Close the underside of a chain conveyor where it leaves a fence, from its end plate inward to at least 800 mm. Forty a year, indoors.

Origin: track centre at the end plate's inner face; heights are from the underside of the cross ties. Seen from below, y runs inward and x to the right of it.

- Rails: outer faces at x = ±400, undersides at -30.
- Returning chains: at x = ±325, undersides at -33, sagging 8 more.
- A leg's tie at y = 220 has its top at -53. Chain shoes of 40 mm diameter rise from it at x = ±325.
- Ties at y = 300 and 800 take M6 screws from below at x = ±120. Spacers come in 50 mm length.
- Sensor leads drop at x = ±80 on both ties, and at (80, 120).
- A stop pin's lead and air line drop round (0, 259).

Hands must not get in at the sides.

The floor has to hang in a narrow band: below the sagging chains at -41 mm and above the leg's tie at -53. A 3 mm sheet under 50 mm spacers fills -50 to -53, which leaves 9 mm under the sag.

It is aluminium 5052-H32, cut by laser and folded. The blank becomes a shallow trough, 796 mm wide and 830 long. Its two edges fold up to an overall height of 22 mm and end 1 mm under the rails, which shuts the side gaps and stiffens the sheet.

The holes follow what passes through. Four of 6.6 mm take the screws, and five of 10 mm the sensor leads. Two of 44 mm clear the 40 mm chain shoes. A third 44 mm hole lets out the stop pin's lead and air line.

The outline's cut edges are broken by 0.3 mm, because people reach under here.

CAD program (CadQuery, mm):

```python
"""Chain guard floor. Lies 17 under the returning chains, which sag 8; its edges are folded up to the rails.

Drawn upside down: Z points down, and z = 0 is the sheet's upper face, 50 under the cross ties. X and Y are as in the brief."""

import cadquery as cq

CLEAR = {3: 3.4, 4: 4.5, 5: 5.5, 6: 6.6, 8: 9, 10: 11, 12: 13.5, 16: 17.5, 20: 22, 24: 25}  # ISO 273 medium; M24 fine
CHAIN_TRACK = 800
RAIL_SIZE = (40, 100)
CHAIN_LEGS = ((220, 1150, 3400), (30, 1150, 3400))
COMMON_TIES = (300, 800, 1300, 1870, 3300, 3850, 4370)
CHAIN_GAUGE = 650
SENSOR_X = 80
GUARD_TIES = COMMON_TIES[:2]
EXIT_TIES = COMMON_TIES[:3:2]
DOCK_SENSOR = (SENSOR_X, -30, 120)
PIN_OFFSET = 41
GUARD_L = 830
GUARD_T = 3
GUARD_SPACERS, GUARD_XS = {"top": 22, "floor": 50}, {"top": 200, "floor": 120}

EDGE_BREAK = 0.3  # open cut edges of plates that are too large to tumble are dressed at the bench
GUARD_FLOOR_Y = -20 - GUARD_SPACERS["floor"] - GUARD_T


def on_guard_ties(x):
    return [(s * x, z) for z in GUARD_TIES for s in (-1, 1)]


END_PIN = [(0, EXIT_TIES[0] - PIN_OFFSET)]

width, depth = CHAIN_TRACK - 4, -GUARD_FLOOR_Y - RAIL_SIZE[1] / 2 - 1
holes = [(CLEAR[6], on_guard_ties(GUARD_XS["floor"])), (10, [*on_guard_ties(SENSOR_X), DOCK_SENSOR[::2]]),
         (44, [*END_PIN, *[(s * CHAIN_GAUGE / 2, CHAIN_LEGS[0][0]) for s in (-1, 1)]])]

base = cq.Workplane("XY", origin=(0, 1, GUARD_T - depth))
inside = (
    base.box(width - 2 * GUARD_T, GUARD_L, depth - GUARD_T, centered=(True, False, False))
    .edges("|Y and >Z").fillet(GUARD_T)
)
floor = (
    base.box(width, GUARD_L, depth, centered=(True, False, False))
    .edges("|Y and >Z").fillet(2 * GUARD_T)
    .cut(inside)
    .edges("<Y or >Y or (|Y and <Z)").chamfer(EDGE_BREAK)
)
for d, points in holes:
    floor = floor.cut(cq.Workplane("XY").pushPoints(points).circle(d / 2).extrude(GUARD_T))

result = floor
```
